The hood over a take-out robot's electrics is a bent shell of 1.5 mm steel, open at both ends, and this part closes its rear end for good. From the lower corner below the level part of the roof, the shell's outside is 301 mm long and 255 mm high; the roof is level for 197 mm, then slopes to 137 mm above the base at the far side, with outer bend radii of 3 mm. A base plate's edge behind the lower rim has M4 threads at 15 and 268 mm along, 5.5 mm up. Close inside stand a 400 W servo drive and a 100 W supply, from 42 to 157 mm along and 46 to 196 mm up, which must be cooled without a fan. No finger may get in. 300 a year.

The end is flat and never comes off the shell, so it is one piece of 1.5 mm DC01, cut by laser and welded on. With the same sheet as the shell the weld heats both sides alike, and the two are painted together. The outline follows the shell's outside, with 3 mm radii at its two bends and at the free upper corner.

Warm air has to leave by itself, so there are two rows of upright slots, one low and one high: air enters below and leaves above. They lie behind the drive and the supply, from 19 to 178 mm along. Each row has twelve slots, 60 × 5 mm, at 14 mm pitch, which gives about 7,000 mm² in all. A width of 5 mm keeps fingers out, and 9 mm of metal between the slots keeps the sheet stiff.

Two 4.5 mm holes near the lower rim take the M4 screws into the base plate. With those out, and the hood's other four, two at its front end and two at its far side, this end lifts away with the hood.

The model, in FreeCAD:

```python
"""Housing back. x runs along and z up; the shell's lower corner, from which the brief measures, lies at x = 104, z = 519, and the inner face on y = 0."""

import FreeCAD as App
import Part
from FreeCAD import Vector

FRONT = Vector(0, -1, 0)
BACK = Vector(0, 1, 0)
CLEAR = {3: 3.4, 4: 4.5, 5: 5.5, 6: 6.6, 8: 9, 10: 11}
FOOT_T = 20
SIDE_H = 327
TOP_T = 20
BEAM_H = 100
BEAM_SEAT = 2
BEAM_Z = FOOT_T + SIDE_H + TOP_T - BEAM_SEAT
BEAM_TOP = BEAM_Z + BEAM_H
RAIL_20 = dict(w=20, h=17.5, waist=14.6, hole=6, head=9.5, sink=8.5, top=30, gap=4.6, wide=44, screw=5)
RAIL_SEAT = 2
RAIL_Z = BEAM_TOP - RAIL_SEAT
THIN = 1.5
RISER = (70, 44, 24)
PLATE_T = 15
PLATE_Z = RAIL_Z + RAIL_20["top"] + RISER[2]
HOUSING_X0 = 104
HOUSING_X1 = 405
HOUSING_Z0 = 519
HOUSING_Z1 = 774
SLOPE_X, SLOPE_Z = 301, 656
END_SCREWS_X = (119, 372)


def drill(shape, face, points, d, depth):
    """Holes that start at the points, in a face that looks that way."""
    return shape.cut([Part.makeCylinder(d / 2, depth, Vector(*p), face * -1) for p in points])


def outline(corners):
    """A closed outline through (x, z) or (x, z, radius), its radii left to the solid."""
    points = [Vector(c[0], 0, c[1]) for c in corners]
    return Part.Face(Part.makePolygon(points + points[:1]))


def slot(x, z, length, width):
    """An upright slot centred on (x, z), length over all."""
    r = width / 2
    h = length / 2 - r
    a, b = Vector(x + r, 0, z - h), Vector(x + r, 0, z + h)
    c, d = Vector(x - r, 0, z + h), Vector(x - r, 0, z - h)
    return Part.Face(Part.Wire([
        Part.LineSegment(a, b).toShape(),
        Part.Arc(b, Vector(x, 0, z + h + r), c).toShape(),
        Part.LineSegment(c, d).toShape(),
        Part.Arc(d, Vector(x, 0, z - h - r), a).toShape(),
    ]))


HOUSING_SCREW_Z = PLATE_Z + PLATE_T / 2

corners = [(HOUSING_X0, HOUSING_Z0), (HOUSING_X1, HOUSING_Z0), (HOUSING_X1, SLOPE_Z, 2 * THIN), (SLOPE_X, HOUSING_Z1, 2 * THIN), (HOUSING_X0, HOUSING_Z1, 2 * THIN)]
end = outline(corners).extrude(BACK * THIN)
rounded = [Vector(c[0], THIN / 2, c[1]) for c in corners if len(c) > 2]
end = end.makeFillet(2 * THIN, [e for e in end.Edges if any(e.CenterOfMass.distanceToPoint(p) < 0.01 for p in rounded)])
end = drill(end, FRONT, [(x, 0, HOUSING_SCREW_Z) for x in END_SCREWS_X], CLEAR[4], THIN)

# vents behind the servo drive and the supply
vent_x, vent_z = (HOUSING_X0 + SLOPE_X) / 2, (HOUSING_Z0 + HOUSING_Z1) / 2
vents = [
    slot(vent_x + (i - 5.5) * 14, vent_z + (j - 0.5) * 120, 60, 5).extrude(BACK * THIN)
    for i in range(12)
    for j in range(2)
]
end = end.cut(vents)

result = end
Part.show(result)
```
